- Cover for the top of an indoor robot, and the panel for its controls. 300 a year.
- Datum, mm: x rearward from mid-length, y to the right.
- It fills an opening between outer panels, with corners at (-257, ±180), (-200, ±228), (202, ±228) and (275, ±188). The ends bow out to x = -313 and 323.
- On the left, from x = 84 to 184, a hatch's lip at y = -229 is pushed 1.8 inward.
- It lies on a frame that is open from x = -178 to 262 and y = -165 to 165. The frame has M4 threads at (-228, ±150), (141, ±212), (282, ±95).
- Deck screws, M5, pass down at y = ±191, x = -137, -64, 9, 82.
- Switches, 16 mm: (204, -62), (195, 44), (195, 85), (235, -88), (218, -2); key switch, 19 mm: (180, 124).
- Socket, 20 mm: (85, 77). Antennas, 6.35 mm: (165, ±152).
- A hand may press with 100 N.

A flat plate does all of this, so it is laser-cut from 3 mm aluminium 5052-H32 and powder-coated, with no bends.

The thickness comes from the hand on a switch. Over the frame's 330 mm opening, a strip 100 mm wide with a 16 mm hole sees 100 × 330 / 4 = 8,250 N mm on 126 mm³, or 65 MPa. The plate around it helps, so the real stress is lower.

The outline follows the opening with a gap of 0.8 mm at the ends. On the left the edge steps back to y = -225.5 beside the hatch. When the lip comes in to -227.2, it still has 1.7 mm.

Six M4 screws are countersunk, so their heads lie flush. The deck's screws only pass through, in 5.5 mm holes, and clamp the plate onto the structure below. Switch and socket holes are cut 0.4 mm over size, and the antennas' holes 0.35 mm. Powder lies 0.06 to 0.08 mm thick on a hole's wall and takes 0.12 to 0.16 mm off its diameter, so at least 0.24 mm of play is left round switches and socket, and 0.19 mm round the antennas. Were the holes cut 0.2 mm smaller, an antenna's could end at 6.34 mm, 0.01 mm too small, and a switch would keep only 0.04 mm. At their present size, none has to be plugged before coating.

CAD program (build123d, mm):

```python
"""Top plate."""

import math
from build123d import *

TOP = 382
SIDE_Y, LAND_Y, LAND, LAND_DRAFT = 240, 239.6, 8, 2  # the side skins; the short flats in which the end skins finish
SEAM_R, SEAM_X, SEAM_Z = 385, 229, 202  # the bowed edges of the side skins: radius and waist
GROOVE, BUMPER_GROOVE = 11, 14  # from there to the end skins
LIP = 11
FRONT = ((224, 340, 280, 195), (303, 335, 275, 192), (382, 324, 265, 187))
BUMPER = ((48, 344, 286, 188), (112, 349, 290, 192), (176, 350, 291, 194))
REAR = ((48, 338, 290, 201), (200, 346, 296, 205), (382, 334, 283, 196))
HATCH_X = 84
HATCH_ROOM = 3.5
DECK_T = 3
PORT_XS = [-137 + 73 * k for k in range(4)]
STOP_AT, KEY_AT = (204, -62), (180, 124)
PAYLOAD_AT = (85, 77)  # the payload's socket, a hand's reach inside the deck's open rear
BUTTONS = {"On": (195, 44), "Off": (195, 85), "Brake": (235, -88), "Call": (218, -2)}
ANTENNA_X = 165
ANTENNA_Y = 152
PLATE = 3
FLANGE_HOLE = 17
CLEAR = {3: 3.4, 4: 4.5, 5: 5.5, 6: 6.6}
BAY_Y = 174
SIDES = (-1, 1)
UP = (0, 0, 1)


def tan(angle):
    return math.tan(math.radians(angle))


def seat(at, out):
    """The face on which a fastener bears; z points out of the work."""
    return Plane(at, z_dir=out)


def holes(seats, d, depth, start=0):
    """Holes in the part that is being built, from start to depth below each seat."""
    add([Solid.make_cylinder(d / 2, depth - start + 1, s.offset(-depth - 0.5)) for s in seats], mode=Mode.SUBTRACT)


def bore(spots, d, low, high):
    add([Solid.make_cylinder(d / 2, high - low, Plane((x, y, low))) for x, y in spots], mode=Mode.SUBTRACT)


def countersunk(seats, d, head):
    add([Solid.make_cone(0.1, head / 2 + 0.5, head / 2 + 0.4, s.offset(0.1 - head / 2)) for s in seats], mode=Mode.SUBTRACT)
    holes(seats, d, PLATE)


def polygon(*corners, radius=0):
    face = Face(Wire.make_polygon(corners))
    return face.fillet_2d(radius, face.vertices()) if radius else face


def span(x0, x1, y0, y1, radius=0):
    return polygon((x0, y0), (x1, y0), (x1, y1), (x0, y1), radius=radius)


def sheet(plane, outline, t=PLATE, mode=Mode.ADD):
    """A flat of sheet, on the plane of its underside."""
    for face in outline.faces():
        add(Solid.extrude(plane.location * face, plane.z_dir * t), mode=mode)
    return plane


def seam_x(z, groove=0):
    """Half the side skin's length at height z, or where an end skin begins."""
    return SEAM_X - SEAM_R + math.sqrt((SEAM_R + groove) ** 2 - (z - SEAM_Z) ** 2)


def groove_of(rows):
    return BUMPER_GROOVE if rows is BUMPER else GROOVE


def way_of(rows):
    return 1 if rows is REAR else -1


def plan_points(rows, z, inset):
    """Half an end's plan at height z, inset from the outside: open end, corner, crease and nose."""
    _, nose, x, y = (sum(r[k] * math.prod((z - o[0]) / (r[0] - o[0]) for o in rows if o is not r) for r in rows) for k in range(4))
    radius, edge = (y ** 2 + (nose - x) ** 2) / 2 / (nose - x), seam_x(z, groove_of(rows))
    line = [(edge + s, LAND_Y - s * tan(LAND_DRAFT)) for s in (-40, LAND)] + [(x, y), (x + y, y - (x - nose + radius))]
    inward = [Vector(b[1] - a[1], a[0] - b[0]).normalized() for a, b in zip(line, line[1:])]
    points = [Vector(p) + (m + n) * inset / (1 + m.dot(n)) for p, m, n in zip(line, [inward[0], *inward], inward)]
    return [(way_of(rows) * p.X, p.Y) for p in (*points, Vector(nose - inset, 0))]


ANTENNAS = [Plane((ANTENNA_X, side * ANTENNA_Y, TOP)) for side in SIDES]
PAYLOAD_PLACE = seat((*PAYLOAD_AT, TOP), UP)
BAY_HOLE_Y = BAY_Y + FLANGE_HOLE
DECK_SCREWS = [seat((x, side * BAY_HOLE_Y, TOP + DECK_T), UP) for side in SIDES for x in PORT_XS]
TOP_SCREWS = [seat((x, side * y, TOP), UP) for side in SIDES for x, y in ((-228, 150), (141, 212), (282, 95))]


def plan_outline(z, inset, half):
    """The robot's plan at height z, inset from the end skins and cut off at a half width."""
    with BuildSketch() as plan:
        with BuildLine():
            (_, *front), (_, *rear) = plan_points(FRONT, z, inset), plan_points(REAR, z, inset)
            for side in SIDES:
                Polyline(*[(x, side * y) for x, y in (front[1], front[0], rear[0], rear[1])])
            for _, (x, y), nose in (front, rear):
                ThreePointArc((x, -y), nose, (x, y))
        make_face()
        Rectangle(800, 2 * half, mode=Mode.INTERSECT)
    return plan.sketch


def control_holes(depth):
    for spots, d in (([STOP_AT, *BUTTONS.values()], 16.4), ([KEY_AT], 19.4)):  # powder takes up to 0.16 off
        bore(spots, d, TOP - PLATE - 1, TOP + depth)


with BuildPart() as plate:
    sheet(Plane.XY.offset(TOP - PLATE), plan_outline(TOP, LIP + 0.8, SIDE_Y))
    control_holes(1)
    holes(ANTENNAS, 6.7, PLATE)  # these and the socket's hole have room for powder too
    holes([PAYLOAD_PLACE], 20.4, PLATE)
    sheet(Plane.XY.offset(TOP - PLATE), span(HATCH_X - 3, seam_x(TOP) + 5, -SIDE_Y, LIP + HATCH_ROOM - SIDE_Y, 1), mode=Mode.SUBTRACT)  # room for the hatch's lip
    holes(DECK_SCREWS, CLEAR[5], 2 * PLATE)
    countersunk(TOP_SCREWS, CLEAR[4], 9)

result = plate.part
```
